Between a tibial implant and the cup that carries it we need an exchangeable bed, so that a specimen lifts out by hand and returns to the same place. One a year for now; other implants will want their own.

From the cup's floor (z = 0) its inside widens as a cone from radius 30 to 46 at z = 16, then runs straight to the rim at z = 31.6. A radius of 10 rounds the corner between cone and wall. Those radii hold sideways; fore-aft everything is 0.82 times as large. Four screw heads stand 4.5 mm high on the floor. A rib on the front wall, 6 wide and 3 deep, ends at z = 26.6.

The implant's tray is 74 x 52 with end radii of 24, and its underside belongs at z = 30.6. Its stem is 15 mm across and 34 long; the cup has a hole for the tip. It is cemented in. The load is 1,000 N down, 265 N fore-aft and 6 N m of twist.

Each implant gets its own bed, in ones, so it is printed. The load is gentle: 1,000 N on about 3,000 mm² under the tray is 0.33 MPa, and PLA at half infill takes that.

The bed stands on the cup's cone, which centres it and takes the load, with 0.25 mm of play at the straight wall sideways and 0.2 mm fore-aft, so that it lifts out freely. It starts at z = 6, clear of the screw heads, and ends 1 mm above the rim. The oval shape carries the twist. A groove for the front rib, 0.25 mm larger on each side, lets it in one way only.

On top a pocket 2 deep, 0.25 mm larger all round than the tray, keeps the implant from turning. A 15.5 mm hole runs right through for the stem. Printed upright, the pocket needs no support.

The part in build123d (millimetres):

```python
"""Tray bed. The plug that takes the tray's stem and keeps it from turning; it stands on the cup's cone.

z counts from the underside of the cup's neck, so the cup's floor lies at z = 81.9; the front is at -y.
"""

from build123d import *

LEAD = 0.5  # half the chamfer on the top edges of the rib and its groove
TRAY_W = 74
TRAY_D = 52
STEM_D = 15
STEM_L = 34
CUP_R, CUP_OVAL, CUP_H, CUP_WALL = 50, 0.82, 113.5, 4
CUP_HUB_H = 73.5
HUB_LID_T = 3
CUP_SEAT = CUP_HUB_H + HUB_LID_T
CUP_FLOOR = CUP_SEAT + 5.4
CONE_R, CONE_TOP, CONE_BLEND = 30, CUP_FLOOR + 16, 10  # 45 degree seat of the tray bed
BED_LOW, BED_PROUD, BED_PLAY = CUP_FLOOR + 6, 1, 0.25
KEY_W, KEY_OUT, KEY_TOP = 6, 3, CUP_H - 5  # a rib in front lets the bed in one way only
TRAY_Z = CUP_H - 1
DOWN = (Align.CENTER, Align.CENTER, Align.MAX)
Z = Vector(0, 0, 1)


def facing(point, way):
    """A place whose z axis points along way."""
    return Location(Plane(origin=point, z_dir=way))


def bore(points, way, d, depth, lead=0):
    """Holes into a face that looks along way."""
    with Locations(*[facing(p, way) for p in points]):
        Cylinder(d / 2, depth, align=DOWN, mode=Mode.SUBTRACT)
        if lead:
            Cone(d / 2, d / 2 + lead, lead, align=DOWN, mode=Mode.SUBTRACT)


def tray_outline(play=0):
    with BuildSketch() as outline:
        RectangleRounded(TRAY_W + 2 * play, TRAY_D + 2 * play, 0.46 * TRAY_D + play)
    return outline.sketch


def cup_hollow():
    """Half section of the cup's room, from its floor to the rim."""
    r = CUP_R - CUP_WALL
    return [(CONE_R, CUP_FLOOR), (r, CONE_TOP), (r, CUP_H)]


def cup_key(play=0):
    """The rib on the cup's front wall; with play, the bed's groove for it."""
    with BuildPart() as rib:
        with Locations((0, -(CUP_R - CUP_WALL) * CUP_OVAL, KEY_TOP + 4 * play)):
            Box(KEY_W + 2 * play, 2 * (KEY_OUT + play), KEY_TOP - CUP_FLOOR, align=DOWN)
        chamfer(rib.edges().group_by(Axis.Z)[-1], 2 * LEAD)
    return rib.part


(r0, z0), (r1, z1), _ = cup_hollow()
r, top, flare = r1 - BED_PLAY, CUP_H + BED_PROUD, (r1 - r0) / (z1 - z0)
with BuildPart() as bed:
    with BuildSketch(Plane.XZ) as half:
        Polygon((0, BED_LOW), (r0 + (BED_LOW - z0) * flare, BED_LOW), (r, z1 - BED_PLAY / flare), (r, CUP_H - 2), (r - 3, top), (0, top), align=None)
        fillet([v for v in half.vertices() if v.X == r and v.Y < z1], CONE_BLEND)
    revolve(axis=Axis.Z)
    scale(by=(1, CUP_OVAL, 1), about=(0, 0, 0))
    add(cup_key(BED_PLAY), mode=Mode.SUBTRACT)
    extrude(Pos(0, 0, TRAY_Z) * tray_outline(BED_PLAY), top, mode=Mode.SUBTRACT)
    bore([(0, 0, TRAY_Z)], Z, STEM_D + 2 * BED_PLAY, STEM_L)

result = bed.part
```
